Two antennas must sit behind a quadcopter's frame and survive being knocked. Datum: midway between the two tail pillars, at the control antenna's height, y rearward, in mm.

- **Pillars:** 5 round at x = ±15.3, between decks at z = -12 and +13. A foot at the lower end is 2 high and 6.35 over corners.
- **Control antenna:** a crosswise dipole 148 long, with 1.6 elements and a hub 10 x 3.4 x 4.5. Its lead leaves forward. It must push in without tools.
- **Video antenna:** screws onto an upright SMA socket with 1/4-36 thread and a flange 16 x 5.8 x 1.6. The socket must not turn when the antenna is tightened.

The battery leads are tied round one pillar's holder, which takes the pull of unplugging. Propellers pass 12 above the datum near the dipole's ends. 2,000 a year.

Knocks ask for something that gives and returns, so I mould it in TPU. A soft material then needs depth where it must hold a position.

Two collars slide over the pillars, with 4.85 mm bores that grip within about 8.5 mm of the datum height. Webs reaching 10 mm below the datum join them to a box 26.5 mm wide, and horns extend the dipole's support to 43 mm across.

The elements snap up from below past lips 0.9 mm apart into a 1.5 mm seat. The hub fits an 11 x 4.2 mm pocket, with a gap in front for the lead.

The SMA socket sits 35 mm behind the pillars in a 3 mm shelf with a 6.5 mm hole. Its flange lies in a matching pocket underneath, so it cannot turn. The 2 mm walls round that pocket reach 8 mm below the datum and stiffen the shelf.

The mould parts on the dipole's axis, so its core forms the groove and pocket without slides.

The model, in CadQuery:

```python
"""Tail mount. Two collars, deep webs to a box with a horn on each side for the dipole, and a walled shelf for the antenna socket."""

import math
import cadquery as cq

HEAD_H = 3
PLATE_T = 3
ARM_T = 6
STANDOFF_L = 25
FOOT_H = 2
CLAMP_Z = HEAD_H
ARM_Z = CLAMP_Z + PLATE_T
MAIN_Z = ARM_Z + ARM_T
DECK_Z = MAIN_Z + PLATE_T
TOP_Z = DECK_Z + STANDOFF_L
TAIL_POST = (15.3, 74.5)
DRAFT, COLLAR_R, LEAD_IN = 1, 4.4, 0.4
COLLAR_BORE, BORE_DRAFT, FOOT_ROOM = 4.85, 0.5, 6.5  # a soft collar grips its standoff only near the narrowest place; the plates trap it
DIPOLE_Y = 23.7
DIPOLE_Z = 27
DIPOLE_SEAT = 1.5
DIPOLE_LIPS = 0.9
HORN_R, HORN_SPAN = 2.9, 43
BOX_W, BOX_FROM, BOX_TO, BOX_TOP, BOX_UNDER = 26.5, 19.7, 29.6, 7, 3
BOX_ROOF, BOX_POCKET = 3, (11, 4.2)  # solid cheeks beside the pocket carry the shelf
WEB_UNDER, WEB_LOW, WEB_HIGH = 10, 1, 6  # the webs' top rises from the collars to the box
SMA_Y = 35
SMA_HOLE = 6.5
SMA_FLANGE = (16, 5.8)
SHELF_R, SHELF_T, SHELF_WALL, SHELF_UNDER = 5.8, 3, 2, 8


def belt(*circles):
    """An outline of arcs and their common tangents: (x, y, radius) anticlockwise, the radius negative where the edge is hollow."""
    runs = []
    for (x0, y0, r0), (x1, y1, r1) in zip(circles, circles[1:] + circles[:1]):
        heading = math.atan2(y1 - y0, x1 - x0) + math.asin((r0 - r1) / math.hypot(x1 - x0, y1 - y0))
        out_x, out_y = math.sin(heading), -math.cos(heading)
        runs.append(((x0 + out_x * r0, y0 + out_y * r0), (x1 + out_x * r1, y1 + out_y * r1)))
    outline = cq.Workplane("XY").moveTo(*runs[0][0])
    for (_, end), (onward, _) in zip(runs, runs[1:] + runs[:1]):
        outline = outline.lineTo(*end).tangentArcPoint(onward, relative=False)
    return outline.close()


def collar_bore(low, high):
    """The bore for a standoff, narrowest at z = 0, with room for the standoff's foot and a lead-in at each end."""
    flare = lambda z: abs(z) * math.tan(math.radians(BORE_DRAFT))

    def end(z):
        floor = z - math.copysign(FOOT_H + 0.2, z)
        mouth = floor - math.copysign(LEAD_IN, z)
        r = COLLAR_BORE / 2 + flare(mouth)
        return [(r, mouth), (r + LEAD_IN, floor), (FOOT_ROOM / 2, floor), (FOOT_ROOM / 2 + flare(z - floor), z), (0, z)]

    return (
        cq.Workplane("XZ")
        .polyline([*reversed(end(low)), (COLLAR_BORE / 2, 0), *end(high)])
        .close()
        .revolve(360, (0, 0, 0), (0, 1, 0))
    )


def tail_hollow():
    """The pocket for the dipole's hub, and the seat for its elements behind two lips with a lead-in; both open below."""
    lip, lead_in = DIPOLE_LIPS / 2, 2 * LEAD_IN
    half = [(lip + LEAD_IN, -BOX_UNDER), (lip, lead_in - BOX_UNDER), (lip, 0)]
    pocket = (
        cq.Workplane("XY", origin=(0, DIPOLE_Y, -BOX_UNDER))
        .placeSketch(cq.Sketch().rect(*BOX_POCKET).vertices().fillet(0.5))
        .extrude(BOX_UNDER + BOX_TOP - BOX_ROOF, taper=DRAFT)
    )
    across = cq.Plane.named("YZ", origin=(0, DIPOLE_Y, 0))
    slit = (
        cq.Workplane(across)
        .polyline([*half, *[(-y, z) for y, z in reversed(half)]])
        .close()
        .extrude(HORN_SPAN / 2, both=True)
    )
    seat = cq.Workplane(across).circle(DIPOLE_SEAT / 2).extrude(HORN_SPAN / 2, both=True)
    return pocket.union(slit.union(seat))


low, high, x = DECK_Z - DIPOLE_Z, TOP_Z - DIPOLE_Z, TAIL_POST[0]
wing, wing_r = (SMA_FLANGE[0] - SMA_FLANGE[1]) / 2, SMA_FLANGE[1] / 2 + SHELF_WALL
web = ((x, 3, 2.6), (x - 2, DIPOLE_Y - 3.8, 2.8))
shelf = belt((0, SMA_Y, SHELF_R), (-wing, SMA_Y, wing_r), (2.5 - BOX_W / 2, BOX_TO - 2, 1), (BOX_W / 2 - 2.5, BOX_TO - 2, 1), (wing, SMA_Y, wing_r))
hollow, bore = tail_hollow(), collar_bore(low, high)

piece = (
    belt(*web)
    .extrude(WEB_HIGH, taper=DRAFT)
    .union(belt(*web).extrude(-WEB_UNDER, taper=DRAFT))
    .mirror("YZ", union=True)
)
piece = piece.cut(
    cq.Workplane("YZ")
    .polyline([(0, WEB_LOW), (2 * COLLAR_R, WEB_LOW), (BOX_FROM - 3, WEB_HIGH), (0, WEB_HIGH)])
    .close()
    .extrude(HORN_SPAN / 2, both=True)
)

box = cq.Sketch().rect(BOX_W, BOX_TO - BOX_FROM).vertices().fillet(2)
box_middle = (0, (BOX_FROM + BOX_TO) / 2, 0)
piece = piece.union(
    cq.Workplane("XY", origin=box_middle)
    .placeSketch(box)
    .extrude(BOX_TOP, taper=DRAFT)
    .faces(">Z")
    .edges()
    .fillet(0.8)
)
piece = piece.union(cq.Workplane("XY", origin=box_middle).placeSketch(box).extrude(-BOX_UNDER, taper=DRAFT))

piece = piece.union(shelf.extrude(-SHELF_UNDER, taper=DRAFT))
piece = piece.cut(
    cq.Workplane("XY", origin=(0, SMA_Y, -SHELF_T))
    .slot2D(*SMA_FLANGE)
    .extrude(SHELF_T - SHELF_UNDER, taper=-DRAFT)
)

for reach in (high, low):
    for side in (-x, x):
        piece = piece.union(cq.Workplane("XY", origin=(side, 0, 0)).circle(COLLAR_R).extrude(reach, taper=DRAFT))

piece = piece.union(
    cq.Workplane("XY", origin=(0, DIPOLE_Y, 0))
    .polyline([(-HORN_SPAN / 2, 0), (HORN_SPAN / 2, 0), (HORN_SPAN / 2, 1.8), (HORN_SPAN / 2 - 3, HORN_R), (3 - HORN_SPAN / 2, HORN_R), (-HORN_SPAN / 2, 1.8)])
    .close()
    .revolve(360, (0, 0, 0), (1, 0, 0))
)

piece = piece.cut(hollow)
for side in (-x, x):
    piece = piece.cut(bore.translate((side, 0, 0)))
piece = piece.cut(  # way out for the dipole's lead
    cq.Workplane("XY", origin=(0, BOX_FROM, 0)).rect(8, DIPOLE_Y - BOX_FROM + 1).extrude(-2 * BOX_UNDER)
)
piece = piece.cut(cq.Workplane("XY", origin=(0, SMA_Y, 0)).circle(SMA_HOLE / 2).extrude(-SHELF_T))

result = piece
```
